An air isolator stands on this part at each corner of a steel stand and presses down with up to 6.4 kN. Take the isolator's axis as the datum, with x and y pointing into the stand. One 75 mm rail runs along x and covers y = −124 to −49. The other runs along y and covers x = −124 to −49. Their tops are level.

The isolator's base is 190 mm across and is held by two M10 bolts at (92, −92) and (−92, 92), which reach 11 mm below it. The leg's inner faces rise at x = −124 and y = −124, from the corner as far as −55. A bracket stands on the first rail from x = 127, and an air tube passes at (0, 155). Make 160 a year.

The isolator's axis lies 49 mm inside both rails, so something must bridge the corner. A flat plate laid diagonally over the two rails does it, with both bolts above the rails.

I cut it by laser from 12 mm S235, then drill and tap the two M10 holes. The bolts end 1 mm short of the rail below. The plate is a band 156 mm wide with its spare corners cut off. On its middle line it spans 139 mm between the rails' inner faces. Taken as a simple beam, 6.4 kN at the middle gives 6400 × 139/4 ÷ (156 × 12²/6) = 59 MPa.

It stops 6 mm short of the rails' outer faces, which leaves room for the weld, 49 mm short of the leg and 15 mm short of the bracket.

CAD program (CadQuery, mm):

```python
"""Corner plate."""

import cadquery as cq

PLATE_T = 12
STRAP_OUT, STRAP_END, STRAP_HALF = 118, 112, 110
STRAP = [(-STRAP_OUT, STRAP_OUT - STRAP_HALF), (STRAP_OUT - STRAP_HALF, -STRAP_OUT), (STRAP_END, -STRAP_OUT),
         (STRAP_END, STRAP_HALF - STRAP_END), (STRAP_HALF - STRAP_END, STRAP_END), (-STRAP_OUT, STRAP_END)]
BOLT_D = 10
BOLT_AT = 92
BOLTS = [(BOLT_AT, -BOLT_AT), (-BOLT_AT, BOLT_AT)]

plate = (
    cq.Workplane("XY")
    .polyline(STRAP)
    .close()
    .extrude(PLATE_T)
)
bolts = cq.Workplane("XY").pushPoints(BOLTS).circle(BOLT_D / 2).extrude(PLATE_T)

result = plate.cut(bolts)
```
